A folded sheet cover over a battery and a motor driver is open at its rear, and this part closes it. The cover is 1.5 mm thick, 414 mm wide and 138 mm high outside. Its sides stand upright to 122 mm, then slope in over 61 mm to a flat top, with inside bend radii of 1.5 mm. The driver, which needs cooling air, stands behind the panel from 64 to 164 mm right of the middle. A battery switch with a 20 mm threaded neck goes 110 mm left of the middle and 69 mm above the deck, and is turned by hand. Driver and switch are sealed against rain. Quantity: 150 a year.

The panel fits inside the cover, so the weld is at the edge and the cover's outline stays clean. I set it 0.1 mm inside the sheet all round and start it 0.5 mm above the deck. Its upper corners have 3 mm radii, larger than the cover's inside bends, so it slips in without filing.

It is flat DC01, 1.5 mm thick like the cover, so both take the same weld setting. Laser cutting makes outline and openings in one pass.

Eight slots, 80 x 5 mm, let in air. They stand in two columns, centred on the middle and 110 mm to its right, so the second lies in front of the driver. Together they open about 3,150 mm². They can face the weather because the units behind them are sealed. The switch has a 20.3 mm hole, well away from the slots, where the sheet is unbroken and stands up to the turning of the knob.

The model, in CadQuery:

```python
"""Cover back."""

import math
import cadquery as cq

COVER_Y = 207
COVER_H = 138
COVER_SLOPE, COVER_T = (61, 16), 1.5
SWITCH_AT = (-110, 69)
SWITCH_D = 20


def cover_line(inset):
    """The rear cover's section, inset from its outside."""
    y, (run, drop) = COVER_Y - inset, COVER_SLOPE
    slope = math.atan2(drop, run)
    eave = (y, COVER_H - drop - inset * math.tan(math.pi / 4 - slope / 2))
    ridge = (COVER_Y - run - inset * math.tan(slope / 2), COVER_H - inset)
    half = [(y, 0.5), eave, ridge]
    return half + [(-y, z) for y, z in half[::-1]]


def make_cover_back():
    return (
        cq.Workplane("XY")
        .polyline(cover_line(COVER_T + 0.1))
        .close()
        .extrude(COVER_T)
        .edges("|Z")
        .edges("not <Y")
        .fillet(2 * COVER_T)
        .faces(">Z")
        .workplane(origin=(55, COVER_H / 2, 0))
        .rarray(110, 16, 2, 4)
        .slot2D(80, 5)
        .cutThruAll()
        .faces(">Z")
        .workplane(origin=(*SWITCH_AT, 0))
        .hole(SWITCH_D + 0.3)
    )


result = make_cover_back()
```
